A vacuum cup needs a mouth that seals on wrinkled food bags, holds 24 N at 60 kPa below atmosphere, and keeps thin film from closing its own air way. It wears out, so it must come off without glue. It sits on a rubber flange 30 mm across, whose face is the datum. A funnel, 24 mm wide at the face, leads into a 19.4 mm bore that ends in a square step 5.3 mm below; behind the step it opens out to 22.8 mm and more. A hard plastic guard clips in from the front. Its 20.2 mm disc has its lower edge 2.2 mm above the datum and an underside that falls inward at 8 degrees; its 15.8 mm tube carries a 17 mm catch, with the shoulder 8.4 mm below the datum. Stay within 46 mm across and 12 mm above the flange. Pull reaches 26 N, and 20,000 are wanted yearly.

Food contact and wrinkles call for a soft food-grade silicone, 50 Shore A, compression moulded with the parting kept behind the rim, off the sealing face.

Holding 24 N at 60 kPa takes 400 mm². The 23.6 mm throat has 437 mm², or 26 N, without counting on the flare. The flare runs out to 41 mm and thins from about 0.8 mm halfway to 0.5 mm at the rim, so that it curls into folds in the film. Eleven rounded cleats stand on it with their tops 1.1 mm below the rim: the rim seals first, then the film rests on the cleats and air passes between them.

Below the flange, a 20 mm sleeve is squeezed in the 19.4 mm bore and hooks 1.7 mm a side behind the step. Its own bore is 15.4 mm, so the guard's tube backs it tightly. The bore flares to 16.6 mm at the top, which keeps the catch from dragging the sleeve along. A collar laps 0.6 mm over the flange's edge.

The part in CadQuery (millimetres):

```python
"""Lip, mouth up; heights from the flange's face.

The flange ends a folded rubber bellows, whose last root holds the 19.4 mm bore; the retainer is the guard.
Heights of the folds, and of the hook's seat under the last flank, count from the shoulder on which the bellows stands, BELLOWS_H below the flange's face.
"""

from math import cos, radians, sin, tan
import cadquery as cq

LEAD_IN = 0.3
CORNER_R, EDGE_R = 0.2, 0.5
BELLOWS_H = 27.2
FOLDS, FOLD_PITCH, FIRST_CREST_AT, CREST_D = 3, 8.8, 2.6, 34
FOLD_WALL = 0.8
FOLD_BEND = 0.9  # radius in the middle of the wall
FOLD_ANGLE = 34
LAST_ANGLE = 15
ROOT_BORE = 19.4
FLANGE_D = 30
FLANGE_LAND, FLANGE_DISH = 3, 2.4  # the funnel that leads the lip's hook in
LIP_D, LIP_H, LIP_EDGE = 41, 9.3, 0.5
FLARE_MID_D, FLARE_MID_AT, FLARE_MID_WALL = 31, 7.4, 0.9
FLARE_ROOT_D, FLARE_ROOT_AT = 27.6, 5.6
THROAT_D, THROAT_AT, THROAT_FOOT_D = 23.6, 5.5, 23
WAIST_D, WAIST_FROM, WAIST_TO, WAIST_BLEND = 26.6, 2.5, 4.8, 0.8
COLLAR_D, COLLAR_LAP, COLLAR_CROWN = 31, 0.6, 0.2
LEDGE_AT, LEDGE_ANGLE = 2.2, 8  # the retainer's seat
SLEEVE_BORE, SLEEVE_L = 15.4, 8.2
SLEEVE_GRIP = 0.3  # a side, in the last root; the retainer's tube backs the sleeve and adds its own grip
SLEEVE_LEAD, SLEEVE_LEAD_L = 0.6, 2.2  # the bore flares, so that the retainer's catch doesn't drag the sleeve along
HOOK_D, HOOK_LAND = 22.8, 0.8  # too stout to fold back between root and tube
CLEATS = 11
CLEAT_FROM_D, CLEAT_LEAN, CLEAT_SUNK = 23.8, 0.2, 0.3
CLEAT_TOP, CLEAT_BACK, CLEAT_HEEL_R, CLEAT_BACK_R = 8.2, 45, 0.7, 1.5
CLEAT_W, CLEAT_TOP_W = 1.7, 1.3
NUB_ROWS = [(15.6, 1.1, 6.8, 7.3), (15.9, 1.1, 7.1, 8.1), (17, 1.8, 7.7, 8.2)]  # radius, width, foot, top
DISC_D = 20.2


def slope(degrees):
    return tan(radians(degrees))


def rounded(sketch, *corners):
    """A sketch with its corners nearest to (r, z) rounded; corners are (r, z, radius)."""
    for r, z, radius in corners:
        sketch = sketch.reset().vertices(cq.NearestToPointSelector((r, z, 0))).fillet(radius)
    return sketch.reset()


def section(*corners, plane="XZ"):
    """A section through corners (r, z); a third number rounds that corner."""
    points = [corner[:2] for corner in corners]
    sketch = cq.Sketch().polygon([*points, points[0]])
    sketch = rounded(sketch, *[corner for corner in corners if len(corner) == 3])
    return cq.Workplane(plane).placeSketch(sketch)


def crest_corner(z, under, over):
    """Where the two flanks of a fold would meet, in the middle of its wall."""
    reach, way = FOLD_BEND / sin(radians(under + over) / 2), radians(under - over) / 2
    return CREST_D / 2 - FOLD_WALL / 2 - FOLD_BEND + reach * cos(way), z + reach * sin(way)


CREST_HEIGHTS = [FIRST_CREST_AT + k * FOLD_PITCH for k in range(FOLDS)]
LAST_CORNER = crest_corner(CREST_HEIGHTS[-1], FOLD_ANGLE, LAST_ANGLE)


def last_flank(r, side=0):
    """Height of the last flank at radius r: side -1 inside, 1 outside."""
    return LAST_CORNER[1] + (LAST_CORNER[0] - r) * slope(LAST_ANGLE) + side * FOLD_WALL / 2 / cos(radians(LAST_ANGLE))


HOOK_SEAT_AT = last_flank(HOOK_D / 2, -1)


def ledge(r):
    """Height of the retainer's conical seat at radius r, above the lower edge of its disc."""
    return (r - DISC_D / 2) * slope(LEDGE_ANGLE)


def cleat_tooth():
    """The tall part of a cleat, at the edge of the throat, rounded all over; its foot is sunk in the flare."""
    heel, foot = CLEAT_FROM_D / 2, THROAT_AT - CLEAT_SUNK
    toe, toe_at = FLARE_MID_D / 2 + CLEAT_SUNK, FLARE_MID_AT - CLEAT_SUNK
    side = section((heel, foot), (toe + (toe_at - foot) / slope(CLEAT_BACK), foot),
                   (toe - (CLEAT_TOP - toe_at) / slope(CLEAT_BACK), CLEAT_TOP, CLEAT_BACK_R), (heel + CLEAT_LEAN, CLEAT_TOP, CLEAT_HEEL_R))
    end = section((-CLEAT_W / 2, foot), (CLEAT_W / 2, foot), (CLEAT_TOP_W / 2, CLEAT_TOP), (-CLEAT_TOP_W / 2, CLEAT_TOP), plane="YZ")
    under_flare = section((heel, foot), (toe, toe_at), (LIP_D / 2, toe_at), (LIP_D / 2, foot))
    return (
        side.extrude(CLEAT_W, both=True)
        .intersect(end.extrude(LIP_D / 2, both=True))
        .faces("<Y or >Y").edges("not <Z").fillet(EDGE_R)
        .cut(under_flare.extrude(CLEAT_W, both=True))
    )


def cleat_nub():
    """The low part of a cleat, which widens outward and runs out into the flare."""
    rows = [
        cq.Sketch().rect(width, top - foot).vertices().fillet(CORNER_R).reset()
        .moved(cq.Location(cq.Vector(0, (foot + top) / 2, r)))
        for r, width, foot, top in NUB_ROWS
    ]
    return cq.Workplane("YZ").placeSketch(*rows).loft(ruled=True)


sleeve, bore, mouth = ROOT_BORE / 2 + SLEEVE_GRIP, SLEEVE_BORE / 2, SLEEVE_BORE / 2 + SLEEVE_LEAD
hook_at, mouth_at = HOOK_SEAT_AT - BELLOWS_H, LEDGE_AT + ledge(mouth)
funnel = FLANGE_D / 2 - FLANGE_LAND
funnel_end = -FLANGE_DISH * (funnel - sleeve) / (funnel - ROOT_BORE / 2)
tooth, nub = cleat_tooth(), cleat_nub()

outline = (
    cq.Workplane("XY")
    # Flare, which thins toward the rim so that it curls into the bag: sealing face, rim and back
    .moveTo(THROAT_D / 2, THROAT_AT)
    .threePointArc((FLARE_MID_D / 2, FLARE_MID_AT), (LIP_D / 2, LIP_H))
    .lineTo(LIP_D / 2, LIP_H - LIP_EDGE)
    .threePointArc((FLARE_MID_D / 2, FLARE_MID_AT - FLARE_MID_WALL), (FLARE_ROOT_D / 2, FLARE_ROOT_AT))
    .tangentArcPoint((WAIST_D / 2, WAIST_TO), relative=False)
    # Waist, and the collar that laps over the flange
    .lineTo(WAIST_D / 2, WAIST_FROM)
    .sagittaArc((COLLAR_D / 2, -CORNER_R), COLLAR_CROWN)
    # Sleeve with its hook, bore and ledge
    .lineTo(COLLAR_D / 2, -COLLAR_LAP)
    .lineTo(FLANGE_D / 2, -COLLAR_LAP)
    .lineTo(FLANGE_D / 2, 0)
    .lineTo(funnel, 0)
    .lineTo(sleeve, funnel_end)
    .lineTo(sleeve, hook_at)
    .lineTo(HOOK_D / 2, hook_at)
    .lineTo(HOOK_D / 2, hook_at - HOOK_LAND)
    .lineTo(ROOT_BORE / 2 - LEAD_IN, -SLEEVE_L)
    .lineTo(bore, -SLEEVE_L)
    .lineTo(bore, mouth_at - SLEEVE_LEAD_L)
    .lineTo(mouth, mouth_at)
    .lineTo(THROAT_FOOT_D / 2, LEDGE_AT + ledge(THROAT_FOOT_D / 2))
    .close()
    .vals()[-1]
)
# Blends at the foot of the waist, at the throat's floor and at the root of the hook
wall = rounded(
    cq.Sketch().face(outline),
    (WAIST_D / 2, WAIST_FROM, WAIST_BLEND), (THROAT_FOOT_D / 2, LEDGE_AT, EDGE_R), (sleeve, hook_at, LEAD_IN),
)
lip = cq.Workplane("XZ").placeSketch(wall).revolve(360, (0, 0, 0), (0, 1, 0))
# Cleats hold the film off the flare, so that air passes between them
for part in (tooth, nub):
    for k in range(CLEATS):
        lip = lip.union(part.rotate((0, 0, 0), (0, 0, 1), k * 360 / CLEATS))

result = lip
```
